- Catches shards of a broken wafer in a drain box, before they reach the hose.
- Lies loose on a ledge 4 wide inside the box and lifts out upward for cleaning.
- The chamber above the ledge is 100 × 44. Its corners have a radius of 20 at the left end and 11 at the right.
- Datum: the chamber's centre. A polypropylene measuring cup, 38 across, stands on the screen 30 to the left, with a spigot of 11.9 pointing down, and is joined to it. A probe enters it from above, so the screen must not go in the wrong way round.
- Passes up to 8 L/min of water, then about 150 L/min of nitrogen. The outlet's bore is 26.
- Waste DI water, some peroxide, up to about 70 °C.
- 300 a year.

The cup has to be joined to it and the waste water is harmless to plastic, so the screen is 3 mm polypropylene, routed from sheet.

Its outline follows the chamber with 0.3 mm of play a side: 99.4 × 43.4. The left corners have a radius of 19.7, the right ones 11. Turned round, the sharper corners jam in the rounder ones, so the cup always ends up under the probe.

Seven slots of 32 × 3.5 fill the right part, clear of the cup. Together they open about 766 mm², more than the outlet's 531, so the screen doesn't throttle the drain. A shard wider than 3.5 mm stays on top if it lands flat; one that falls on edge can slip through. The slots end 2 mm short of the ledge at each side, and the strips between them are 3.5 wide.

A 12 mm hole takes the cup's spigot and locates it for welding.

The model, in OpenSCAD:

```openscad
// Drain screen. Catches the shards of a broken wafer.
// y = 0 is the box's outer face, so the chamber's centre lies at [0, 32]; z = 0 is the screen's underside.

$fn = 96;

BOX_X = 30;
BOX_SIZE = [120, 64, 110];
BOX_WALL = 10;
SCREEN_T = 3;
SCREEN_SLOT = [32, 3.5];
SCREEN_SLOT_X = [-5 : 7 : 37];
CUP_SPIGOT = 12;
BOX_KEY_R = 20;  // the chamber is rounder at the probe's end, so the screen goes in one way only
BOX_R = 11;

PROBE_AT = [-BOX_X, BOX_SIZE[1] / 2];

eps = 0.01;

// The chamber's outline, so far inside its walls.
module box_room(inset = 0) {
    width = BOX_SIZE[0] - 2 * (BOX_WALL + inset);
    depth = BOX_SIZE[1] - 2 * (BOX_WALL + inset);

    translate([0, BOX_SIZE[1] / 2])
        hull()
            for (a = [-1, 1], b = [-1, 1]) {
                radius = a < 0 ? BOX_KEY_R - inset : BOX_R;
                translate([a * (width / 2 - radius), b * (depth / 2 - radius)])
                    circle(radius);
            }
}

// A slot along Y, size = [overall length, width].
module slot(size) {
    hull()
        for (b = [-1, 1])
            translate([0, b * (size[0] - size[1]) / 2])
                circle(d = size[1]);
}

module screen() {
    difference() {
        linear_extrude(SCREEN_T)
            box_room(0.3);

        translate([0, 0, -eps])
            linear_extrude(SCREEN_T + 2 * eps) {
                for (x = SCREEN_SLOT_X)
                    translate([x, BOX_SIZE[1] / 2])
                        slot(SCREEN_SLOT);
                translate(PROBE_AT)
                    circle(d = CUP_SPIGOT);
            }
    }
}

screen();
```
